If a crawler dies on the beach, the crew uncouples its tracks by drawing a toothed coupling out of each sprocket hub. Your part keeps hub and coupling in place until then. It must come off and go back with one common tool, in wet sand.

Datum: the end face of the drive shaft, which has an M8 thread in its centre and is solid to 24 mm diameter. The hub turns with the shaft. Its end is a ring from 42 to 48 mm diameter, 0.4 mm behind the datum, and it needs that end play. The coupling lies flush with the hub's end and fills the space between.

The belt's edge is 9.1 mm outside the datum, and nothing may stand beyond it. In a hard turn the hub can push outward with 0.9 kN. We make 24 a year.

A plain disc under one M8 button screw does the job. It seats on the shaft and not on the hub, so tightening it can't take away the 0.4 mm of end play.

The disc is 50 mm across, enough to cover the hub's ring and the coupling's body. It is 4 mm thick; with the screw's 4.4 mm head that makes 8.4 mm, inside the 9.1 mm allowed. The hub's push lifts its rim away from the shaft and bends it about the edge of the screw's 14 mm head: 900 N x 15.5 mm over 44 x 4² / 6 mm³ gives about 120 MPa, below the 200 MPa or so at which 316 stainless steel yields.

It is turned from bar, with a 9 mm hole, and passivated. Both outer edges have 0.8 mm chamfers, so they don't cut hands, and the disc can go on either way round.

The part in OpenSCAD (millimetres):

```openscad
// Hub cap.

$fn = 96;

HUB_D = 50;
HUB_CAP_T = 4;

module collar(bore, d, length, edge = 0.5) {
    rotate_extrude()
        polygon([
            [bore / 2, 0],
            [d / 2 - edge, 0],
            [d / 2, edge],
            [d / 2, length - edge],
            [d / 2 - edge, length],
            [bore / 2, length]
        ]);
}

module hub_cap() {
    collar(9, HUB_D, HUB_CAP_T, 0.8);
}

hub_cap();
```
